Inside the robot's chest, between two side plates 140 mm apart, we need an upright cross plate that carries the computer on its front and the power board on its back. Heights count from the waist flange.

- Computer: 0.65 kg, four M4 threads on a 75 mm square centred at 246 mm.
- Power board: 124 × 120 mm, on 8 mm spacers, which clear the heads of the computer's screws, and M3 screws at 189 mm (0 and ±57 across), 263 mm (0 and ±57) and 299 mm (±57).
- Side plates: M3 holes at 190 and 300 mm; for 3 mm dowels, a hole at 172 mm and an upright slot at 285 mm.
- Battery: 3.4 kg, 120 mm wide, its top at 165 mm; seen from behind, its corners are rounded to 8 mm. It slides in from behind, under or through this plate, and must not drift sideways.

The robot may fall, at up to 37 g. We build 20 a year.

In a fall the computer pushes with 0.65 × 37 × 9.81 = 236 N. Even across the two windows, a 6 mm plate sees only about 10 MPa. In a fall on the head the battery pushes up on the plate with 3.4 × 37 × 9.81 = 1234 N. Even if the 34.7 mm band below the windows bore that alone, in the middle of a 140 mm span, it would see 1234 × 140 / 4 / (6 × 34.7² / 6) = 36 MPa. So strength doesn't set the thickness. The edges do: an M3 thread in 6 mm leaves 1.5 mm on each side.

The plate is 7075-T6, milled, with the holes in its edges drilled in a jig. It reaches from 150 to 315 mm. Its lower edge is cut out to 165.3 mm high and 120.6 mm wide, so the plate straddles the battery as a gate with 0.3 mm at each side and above.

Two windows, 52 mm wide, save mass behind the computer. The bands left below and between them carry the board's two middle screws, at 189 and 263 mm. In each edge two dowels locate the plate and take the shear, and two M3 screws hold it. The upper dowel sits in a slot, so the lower one alone takes the upward push of battery and computer: (1234 + 236) / 2 = 735 N, or 104 MPa.

The part in build123d (millimetres):

```python
"""Tray, drawn lying flat: y is the height above the waist flange, and z runs forward from the back face."""

import math
from build123d import *

DOWEL = (3, 10)
REAM = 0.1  # what the drill leaves for the reamer
CLEARANCE = {2.2: 2.5, 2.5: 2.9, 2.9: 3.4, 3: 3.4, 4: 4.5, 5: 5.5, 6: 6.6}
PITCH = {2: 0.4, 2.5: 0.45, 3: 0.5, 4: 0.7, 5: 0.8, 6: 1, 8: 1.25}
CUT = Mode.SUBTRACT


def across(axis, at):
    """The sketch plane square to an axis. Its coordinates are (y, z) for X, (x, z) for Y and (x, y) for Z."""
    return {"X": Plane.YZ.offset(at), "Y": Plane.XZ.offset(-at), "Z": Plane.XY.offset(at)}[axis]


def seat(way, spot, at):
    """A place on that plane, with its z along way ("+X", "-Z", ...)."""
    axis, sign = way[1], 1 if way[0] == "+" else -1
    plane = across(axis, at)
    return Plane(plane.from_local_coords(tuple(spot)), plane.x_dir, [sign * (axis == a) for a in "XYZ"]).location


def both(*spots):
    """The spots and their mirror images."""
    return [(side * u, v) for u, v in spots for side in (1, -1)]


def oblong(u0, u1, v0, v1, radius=0):
    return [(u0, v0, radius), (u1, v0, radius), (u1, v1, radius), (u0, v1, radius)]


def joined(corners):
    """A face from corners (start, middle, end): arcs, with straight lines between them."""
    edges = []
    for (start, middle, end), (following, _, _) in zip(corners, corners[1:] + corners[:1]):
        if (end - start).length > 1e-5:
            edges.append(Edge.make_three_point_arc(start, middle, end))
        if (following - end).length > 1e-5:
            edges.append(Edge.make_line(end, following))
    return Face(Wire(edges))


def outline(points):
    """A face through corners (u, v) or (u, v, fillet radius)."""
    corners = []
    for before, here, after in zip([points[-1], *points], points, [*points[1:], points[0]]):
        p, radius = Vector(*here[:2]), here[2] if len(here) > 2 else 0
        if not radius:
            corners.append((p, p, p))
            continue
        a, b = (Vector(*before[:2]) - p).normalized(), (Vector(*after[:2]) - p).normalized()
        half = math.radians(a.get_angle(b)) / 2
        back = radius / math.tan(half)
        corners.append((p + a * back, p + (a + b).normalized() * (radius / math.sin(half) - radius), p + b * back))
    return joined(corners)


def prism(axis, shape, start, end, mode=Mode.ADD):
    """Extrudes an outline along an axis."""
    with BuildSketch(across(axis, start)) as sketch:
        add(shape if isinstance(shape, Face) else outline(shape))
    return extrude(sketch.sketch, abs(end - start), dir=[math.copysign(axis == a, end - start) for a in "XYZ"], mode=mode)


def rounds(axis, spots, diameter, start, end, mode=Mode.ADD):
    """Extrudes circles along an axis."""
    with BuildSketch(across(axis, start)) as sketch:
        with Locations(*spots):
            Circle(diameter / 2)
    return extrude(sketch.sketch, abs(end - start), dir=[math.copysign(axis == a, end - start) for a in "XYZ"], mode=mode)


def turned(profile, mode=Mode.ADD, places=(Location(),)):
    """Revolves corners (r, z) or (r, z, chamfer) about the z of each place."""
    points = []
    for before, here, after in zip([profile[-1], *profile], profile, [*profile[1:], profile[0]]):
        p = Vector(*here[:2])
        points += [p + (Vector(*q[:2]) - p).normalized() * here[2] for q in (before, after)] if len(here) > 2 else [p]
    with BuildSketch(Plane.XZ) as sketch:
        Polygon(*points, align=None)
    solid = revolve(sketch.sketch, Axis.Z, mode=Mode.PRIVATE)
    add([place * solid for place in places], mode=mode)


def drilled(axis, spots, diameter, start, end):
    rounds(axis, spots, diameter, start, end, CUT)


def sunk(axis, spots, start, end, profile):
    """Stepped holes (r, depth) from the face at start toward end."""
    way = ("+" if end > start else "-") + axis
    turned([(0, profile[0][1]), *profile, (0, profile[-1][1])], CUT, [seat(way, spot, start) for spot in spots])


def tapped(axis, spots, size, start, end):
    """Blind threads, drilled two pitches deeper."""
    depth, core = abs(end - start), (size - PITCH[size]) / 2
    sunk(axis, spots, start, end, [(size / 2, 0), (size / 2, depth), (core, depth), (core, depth + 2 * PITCH[size])])


def dowel_holes(axis, spots, diameter, start, end, blind=False):
    """Reamed, with a lead-in; under a blind one the drill goes a little deeper."""
    r, depth = diameter / 2, abs(end - start)
    sunk(axis, spots, start, end, [(r + 0.3, 0), (r, 0.3), (r, depth), *[(r - REAM / 2, depth), (r - REAM / 2, depth + 1)] * blind])


CAGE_HALF = 70
CAGE_T = 6
TRAY_Y = -14
TRAY_Z = (150, 315)
TRAY_SCREWS = [(TRAY_Y + CAGE_T / 2, z) for z in (190, 300)]
TRAY_DOWELS = [(TRAY_Y + CAGE_T / 2, z) for z in (172, 285)]
BATTERY_HALF = 60
BATTERY_TOP = 165
BATTERY_PLAY = 0.3
COMPUTER_Z, COMPUTER_HOLES = 246, both((37.5, -37.5), (37.5, 37.5))  # VESA 75
POWER_Z = 244
POWER_HOLES = both((57, -55), (57, 19), (57, 55)) + [(0, -55), (0, 19)]


def edge_dowel_holes(spots):
    """In both edges of a plate between the cage's sides."""
    for side in (1, -1):
        dowel_holes("X", spots, DOWEL[0], side * CAGE_HALF, side * (CAGE_HALF - DOWEL[1] / 2), blind=True)


with BuildPart() as tray:
    prism("Z", oblong(-CAGE_HALF, CAGE_HALF, *TRAY_Z), 0, CAGE_T)
    prism("Z", oblong(-BATTERY_HALF - BATTERY_PLAY, BATTERY_HALF + BATTERY_PLAY, 0, BATTERY_TOP + BATTERY_PLAY, 7), 0, CAGE_T, CUT)
    edge_dowel_holes([(z, CAGE_T / 2) for _, z in TRAY_DOWELS])
    for z0, z1 in ((200, 252), (274, 303)):
        prism("Z", oblong(-26, 26, z0, z1, 8), 0, CAGE_T, CUT)
    drilled("Z", [(x, COMPUTER_Z + z) for x, z in COMPUTER_HOLES], CLEARANCE[4], 0, CAGE_T)
    drilled("Z", [(x, POWER_Z + z) for x, z in POWER_HOLES], 3, 0, CAGE_T)
    for side in (1, -1):
        tapped("X", [(z, CAGE_T / 2) for _, z in TRAY_SCREWS], 3, side * CAGE_HALF, side * (CAGE_HALF - 7))

result = tray.part
```
